A CR1220 coin cell, 12.5 mm across and 2 mm thick, powers a small remote. Its minus side lies against a pad under the circuit board. We need the part that holds it there and connects the plus side to the board, at 20 mA in pulses.

Datum: the board's underside, at the cell's centre. The board is 0.8 mm thick and has two 1.4 mm holes for soldering, at x 0, y ±6.6. The user slides the cell in along +x, and it must stop in the right place. The shell's floor is 2.6 mm below the board. Its inner wall, of radius 6.55, leaves gaps for the part at both sides, from x −4.9 to 2.5, and one in front, 2.6 mm wide, as far as x 6.8.

The cell will be changed now and then over the years, and contact must survive knocks. One per remote, 200,000 a year.

Spring, bridge and stop can all come from one strip, so I stamp the part from 0.2 mm phosphor bronze, which springs and solders well, and plate it with nickel.

A plate passes under the cell, 2.3 mm below the board, and ends 0.1 mm above the floor. Two legs, 4 mm wide, turn up beside the cell; their shoulders meet the board, and tabs 1.2 mm wide go through the holes.

A finger, 4.8 by 2.4 mm, is cut free in the middle of the plate. Its last 4.3 mm rise along +x, so the incoming cell rides up it instead of catching its end. Fitted, its tip stands 0.3 mm up, which fills the space under the cell. Free, it would stand 0.45 mm higher. As the plate gives too, I estimate 0.8 N of pressure, so 0.8 × 4.8/0.016 = 240 MPa at the root. The slots' corners are rounded, as stress is higher there.

In front, a tab 2 mm wide stops the cell 0.15 mm past its centred place.

The model, in OpenSCAD:

```openscad
// Cell contact. A plate under the middle of the cell, with its underside at z = 0: two legs with solder tabs, the cell's stop, and the finger in its window, drawn as the fitted cell holds it down, not as it is formed.

$fn = 96;
eps = 0.01;

CONTACT_T = 0.2;
CONTACT_BEND_R = 0.6;
CONTACT_GAP = 2.3;
CONTACT_HALF = 6.5;
CONTACT_LEG_W = 4;
CONTACT_TAB_W = 1.2;
CONTACT_TAB_L = 1.3;
CONTACT_BACK = -5.5;
CONTACT_BACK_W = 5.6;
CONTACT_SHOULDER = 5.4;
// the cell slides up to this tab
CONTACT_STOP = 6.4;
CONTACT_STOP_W = 2;
CONTACT_STOP_H = 1.7;
FINGER_ROOT = -3.8;
FINGER_L = 4.3;
FINGER_W = 2.4;
FINGER_SLOT = 0.5;
FINGER_RISE = 4;
WINDOW_R = 0.2;

t = CONTACT_T;
leg = CONTACT_LEG_W / 2;
shoulder = CONTACT_T + CONTACT_GAP;

function polar(r, angle) = r * [cos(angle), sin(angle)];

function arc(centre, r, from, to, steps = $fn / 4) =
    [for (i = [0:steps]) centre + polar(r, from + (to - from) * i / steps)];

// A strip that runs out from the middle along x and is bent up, with its inner face at reach.
module turned_up(reach, height, width) {
    r = CONTACT_BEND_R;
    centre = [reach - r, r + t];
    rotate([90, 0, 0])
        linear_extrude(width, center = true)
            polygon(concat(
                [[0, 0]],
                arc(centre, r + t, -90, 0),
                [[reach + t, height], [reach, height]],
                arc(centre, r, 0, -90),
                [[0, t]]
            ));
}

module plate() {
    linear_extrude(t)
        polygon([
            [CONTACT_BACK, CONTACT_BACK_W / 2],
            [-leg, CONTACT_SHOULDER],
            [leg, CONTACT_SHOULDER],
            [leg, -CONTACT_SHOULDER],
            [-leg, -CONTACT_SHOULDER],
            [CONTACT_BACK, -CONTACT_BACK_W / 2]
        ]);
}

module leg_with_tab() {
    rotate([0, 0, 90])
        turned_up(CONTACT_HALF, shoulder, CONTACT_LEG_W);
    translate([-CONTACT_TAB_W / 2, CONTACT_HALF, shoulder - eps])
        cube([CONTACT_TAB_W, t, CONTACT_TAB_L + eps]);
}

// The opening around the finger, with a slot on each side of its root.
module window() {
    width = FINGER_W + 2 * FINGER_SLOT;
    translate([FINGER_ROOT, -width / 2])
        square([FINGER_L + FINGER_SLOT, width]);
    for (side = [0, 1])
        mirror([0, side])
            translate([FINGER_ROOT - FINGER_SLOT, FINGER_W / 2])
                offset(r = WINDOW_R) offset(delta = -WINDOW_R)
                    square([2 * FINGER_SLOT, FINGER_SLOT]);
}

module finger() {
    tip = [FINGER_ROOT, 0] + polar(FINGER_L, FINGER_RISE);
    rotate([90, 0, 0])
        linear_extrude(FINGER_W, center = true)
            polygon([
                [FINGER_ROOT - eps, 0],
                [FINGER_ROOT, 0],
                tip,
                tip + [0, t],
                [FINGER_ROOT, t],
                [FINGER_ROOT - eps, t]
            ]);
}

union() {
    difference() {
        union() {
            plate();
            for (side = [0, 1])
                mirror([0, side, 0])
                    leg_with_tab();
            turned_up(CONTACT_STOP, CONTACT_STOP_H, CONTACT_STOP_W);
        }
        translate([0, 0, -eps])
            linear_extrude(t + 2 * eps)
                window();
    }
    finger();
}
```
